- Pulls a surge arrester's line terminal down on its porcelain neck from inside, and carries the current to it.
- Datum: underside of the lowest clamping washer; up is positive.
- From 0 to 14.4: washers, disc spring and cushion, bores 25 to 25.4. Above them, a porcelain bore of 32.
- At 47.4: face of the terminal's boss, tapped M16 × 2, 32 deep. Porcelain tolerance moves that face by up to 1.7.
- Below 0: a tube of 40 inside diameter surrounds the head, with a bag of desiccant 10 down.
- Clamp load 10 kN, from about 30 Nm applied from below; it must last for life.
- Fault current 10 kA for 0.2 s.
- Dry nitrogen, −40 to +40 °C ambient. 2,000 a year.

Current and a steady pull both go through this piece, which suits free-cutting brass. Turned from 32 mm hexagon bar, it keeps the bar's flats as its head. The corners measure 37 and fit the 40 mm tube, and 10 mm of height stops just at the desiccant.

The body is 24 across and 44.4 long, so it centres the washers and disc spring. A 3 mm relief follows, 13 in diameter, so the thread can run out cleanly. This is the weakest section: 10,000 N over 133 mm² is 75 MPa. It is also ample for the current, since brass needs only about 40 mm² where copper needs 20.

The M16 thread is 24 long. With the boss at its nominal height, 8 mm of tapped depth remain, so a short neck does not bottom it. A 1.5 mm chamfer starts the thread deep inside the housing, where nobody can see it.

The model, in CadQuery:

```python
"""Stud."""

import math

import cadquery as cq

HEAD_H = 7.5
WASHER_T = 3
HOUSING_H = 246
CEILING_Z = 190
CUP_T = 3
PLATE_T = 5
PAN_H = 26
BOSS_H = 23
GASKET_SET = 3
CUSHION_T = 1
STUD_WASHER_T = 5
DISH_H = 3.4
STUD_D = 16
STUD_THREAD_L = 27
STUD_BODY_D = 24
STUD_AF = 32
STUD_HEAD_H = 10
RELIEF_D, RELIEF_W = 13, 3
FOOT_Z = HEAD_H + WASHER_T
PAN_Z = FOOT_Z + PLATE_T
CUP_Z = PAN_Z + PAN_H
SUPPORT_Z = CUP_Z + CUP_T
HOUSING_Z = SUPPORT_Z + GASKET_SET
CUSHION_Z = HOUSING_Z + CEILING_Z - CUSHION_T
STUD_Z = CUSHION_Z - 2 * STUD_WASHER_T - DISH_H
TERMINAL_Z = HOUSING_Z + HOUSING_H
STUD_BODY_L = TERMINAL_Z - BOSS_H - RELIEF_W - STUD_Z

body, tip = STUD_BODY_L, STUD_BODY_L + STUD_THREAD_L
shank = (
    cq.Workplane("XZ")
    .polyline([
        (0, 0), (STUD_BODY_D / 2, 0), (STUD_BODY_D / 2, body), (RELIEF_D / 2, body), (RELIEF_D / 2, body + RELIEF_W),
        (STUD_D / 2, body + RELIEF_W), (STUD_D / 2, tip - 1.5), (STUD_D / 2 - 1.5, tip), (0, tip),
    ])
    .close()
    .revolve(360, (0, 0), (0, 1))
)
stud = (
    cq.Workplane("XY")
    .polygon(6, STUD_AF / math.cos(math.pi / 6))
    .extrude(-STUD_HEAD_H)
    .union(shank)
)

result = stud
```
